Tools slide and rattle in our trolley's wide steel drawers, and they scratch the paint. Please design a loose mat for the drawer's bottom.

Inside, the drawer is 521.6 mm wide and 293.4 mm from front to back. Folded edges narrow its mouth to 519.2 by 292.2 mm. The bottom has pressed ribs, 2.4 mm high, with flat tops 12 mm wide, and the mat will lie on those. Fixings on the side walls start about 12 mm above the bottom and stand 5 mm into the drawer.

It carries up to 10 kg of hand tools, often oily, and the user should be able to lift it out for cleaning. There are two such drawers in each trolley, so we need 20,000 a year.

A plain sheet of closed-cell nitrile foam, 2 mm thick, is enough: it grips the tools, doesn't soak up their oil, covers the ribs and takes little of the drawer's height. On the 2.4 mm ribs its top lies 4.4 mm above the bottom, well below the fixings.

The mouth decides the outline, since the mat has to pass it flat. At 518.8 by 289 mm it clears the folded edges, and the soft foam flexes past the fixings below them. It then has 1.4 mm to spare at each side and about 2 mm at front and back. That is too little for it to wander, so it needs no glue and lifts out for cleaning.

The corners are rounded to 3 mm. A steel-rule die cuts the shape from stock sheet in one stroke; it has no holes or steps, so the tool is cheap and either face can lie upward.

The part in OpenSCAD (millimetres):

```openscad
/*
Large liner, in its place in the lower of the two drawers, closed.

The origin is on the floor, under the middle of the trolley's front edge; Y points to the rear and Z up.
*/

$fn = 96;

T = 0.8;
THIN = 0.6;
WIDTH = 620;
POST = 39;
SIDE = WIDTH / 2;
JAMB = SIDE - POST;
CASTOR_H = 88;
PULL_OUT = 13;
LINER = 2;
RIB_H = 2.4;
SLIDE_T = 10;
SIDE_SPACE = SLIDE_T + 0.4;  // with room for the coats, and the play that the slide takes up
BAY = 2 * (JAMB + T);
DEPTH = 294;
LARGE_Z = 436;

module liner() {
    linear_extrude(height = LINER)
        offset(r = 3)
            offset(delta = -3)
                square([BAY - 2 * SIDE_SPACE - 4, DEPTH - 5], center = true);
}

translate([0, PULL_OUT + DEPTH / 2, CASTOR_H + LARGE_Z + 2 * THIN + RIB_H])
    liner();
```
